Where the inner and outer arm of a scissor lift cross, this pin joins them. It is fixed in the inner arm, and the outer arm swings on it by up to 39°. Datum: inboard end of its seat, z outboard.

- Seat: 60 mm bore, z = 0 to 70.
- Outer arm: two flanged dry bushes, 60 bore, from z = 73.5 to 118.5, with shim rings on both sides filling up to z = 122, side play included.
- Outside: a 4 mm washer and a thin M30 x 1.5 castle nut, locked by a 6 mm spring pin.
- Pushed in from inboard through a 70 mm hole.
- With the deck down, only 42 mm of height is free beyond z = 140.
- Load: 80 kN across the pin.
- 40 a year.

The outer arm hangs on the pin's free end: 80 kN acts 26 mm beyond the seat. That bends a 60 mm pin with 2.1 kN m, or 98 MPa, and the bushes see 33 MPa. A working pin that must never creep in its seat asks for 42CrMo4 and a tight fit.

So the seat is ground to 60.05, a press fit over its full 70 mm, and the journal to 59.95, to run in the bushes and slip through the seat first. The pressure at the seat's mouth is about 120 MPa. A 66 x 8 head stops the pin at depth and passes the 70 hole.

The journal ends in a shoulder at z = 122. The nut clamps the washer against it, so the arm keeps its play however hard the nut is turned. The thread is M30, which fits the 42 mm gap between the closed tracks. A 6 mm cross hole at z = 140.5 takes the locking pin. Turned and threaded in one chucking, then ground.

CAD program (FreeCAD, mm):

```python
"""Centre pin."""

import FreeCAD as App
import Part
from FreeCAD import Vector

FIT = 0.05  # running clearance, off the shaft
TIGHT = 0.05  # interference of pins, bushes and bearing cups
LEAD_IN = 1
ARM_T = 40
INNER_X, OUTER_X = 429, 475
CENTRE_D = 60
CENTRE_BUSH_OD = 65
CLAMP_WASHER_T = 4
CENTRE_FLANGE_T = (CENTRE_BUSH_OD - CENTRE_D) / 2
SIDE_PLAY = 0.2
CENTRE_SHIM_T = OUTER_X - INNER_X - ARM_T - CENTRE_FLANGE_T - SIDE_PLAY
BOSS_L = 30
CENTRE_HEAD_D, CENTRE_HEAD_T, CENTRE_THREAD, CENTRE_STUD = 66, 8, 30, 31
CENTRE_X, CENTRE_SEAT = INNER_X - BOSS_L, BOSS_L + ARM_T
CENTRE_L = OUTER_X + ARM_T - CENTRE_X + CENTRE_FLANGE_T + SIDE_PLAY + CENTRE_SHIM_T
CENTRE_CROSS_HOLE = CENTRE_L + CLAMP_WASHER_T + 14.5


def boss(d, z0, z1):
    return Part.makeCylinder(d / 2, z1 - z0, Vector(0, 0, z0))


def break_rims(part, size, *rims):
    """Chamfers the centred circular edges given as (diameter, z)."""
    edges = [e for e in part.Edges if isinstance(e.Curve, Part.Circle) for d, z in rims
             if abs(2 * e.Curve.Radius - d) < 0.01 and (e.Curve.Center - Vector(0, 0, z)).Length < 0.01]
    return part.makeChamfer(size, edges)


pin = boss(CENTRE_HEAD_D, -CENTRE_HEAD_T, 0).multiFuse([
    boss(CENTRE_D + TIGHT, 0, CENTRE_SEAT),
    boss(CENTRE_D - FIT, CENTRE_SEAT, CENTRE_L),
    boss(CENTRE_THREAD, CENTRE_L, CENTRE_L + CENTRE_STUD),  # M30 x 1.5
]).removeSplitter()
pin = break_rims(pin, LEAD_IN, (CENTRE_HEAD_D, -CENTRE_HEAD_T), (CENTRE_D - FIT, CENTRE_L), (CENTRE_THREAD, CENTRE_L + CENTRE_STUD))
pin = pin.cut(Part.makeCylinder(6 / 2, 2 * CENTRE_THREAD, Vector(-CENTRE_THREAD, 0, CENTRE_CROSS_HOLE), Vector(1, 0, 0)))

result = pin
Part.show(result)
```
